A robot's elbow turns on two ball bearings in a hub. One screw in the end of the elbow pin clamps the arm's side plates against the bearings' inner rings. Something has to keep those rings apart.

- Distance between the inner rings: 25 mm.
- Inner rings: 10 mm bore, 15.5 mm outside. Outer rings begin at 15.6 mm, with their end faces flush with the inner ones.
- Pin: 10 mm, pushed in from the side after the bearings are in place. The part cannot be reached by then, and must not block the pin.
- Hub bore: 22 mm. Its middle 11 mm is open on one side.
- The hub turns round the part by 125°.
- Clamping force: take 5 kN.
- Ten a year.

The brief wants a stiff tube of exact length that waits in the right place for the pin. I turn it from 303 stainless bar, drill it and face it to 25 mm.

The bore is 10.2 mm, so the pin passes freely. The outside is 13 mm, which bears on the inner rings and stays well clear of the outer ones. The section is π/4 × (13² − 10.2²) = 51 mm², and 5 kN presses it with 98 MPa, safe for this steel.

A plain tube would drop to the bottom of the 22 mm bore and stop the pin. So one collar, 21.7 mm in diameter and 4 mm wide, holds the tube near the middle. It starts 1 mm from one end, because at the very end it would rub on the bearing's outer ring. There it also lies beside the hub's open part, where the bore is whole. Its 0.3 mm of play lets the hub turn freely once the pin has taken over.

The part in FreeCAD (millimetres):

```python
"""Elbow spacer. Its collar keeps it in the middle of the hub until the pin has entered."""

import FreeCAD as App
import Part
from FreeCAD import Vector

ARM_GAP = 38
ELBOW_BEARING_W = 6
SPACER_D, SPACER_BORE, SPACER_COLLAR, SPACER_COLLAR_W = 13, 10.2, 21.7, 4


def turned(*profile):
    """Revolves a section of (diameter, z) about Z."""
    points = [Vector(d / 2, 0, z) for d, z in profile]
    face = Part.Face(Part.makePolygon(points + points[:1]))
    return face.revolve(Vector(0, 0, 0), Vector(0, 0, 1), 360)


SPACER_L = ARM_GAP - 2 * (ELBOW_BEARING_W + 0.5)
SPACER_OUTSIDE = [(SPACER_D, 0), (SPACER_D, SPACER_L - 1 - SPACER_COLLAR_W), (SPACER_COLLAR, SPACER_L - 1 - SPACER_COLLAR_W), (SPACER_COLLAR, SPACER_L - 1), (SPACER_D, SPACER_L - 1), (SPACER_D, SPACER_L)]

spacer = turned((SPACER_BORE, 0), *SPACER_OUTSIDE, (SPACER_BORE, SPACER_L))

result = spacer
Part.show(result)
```
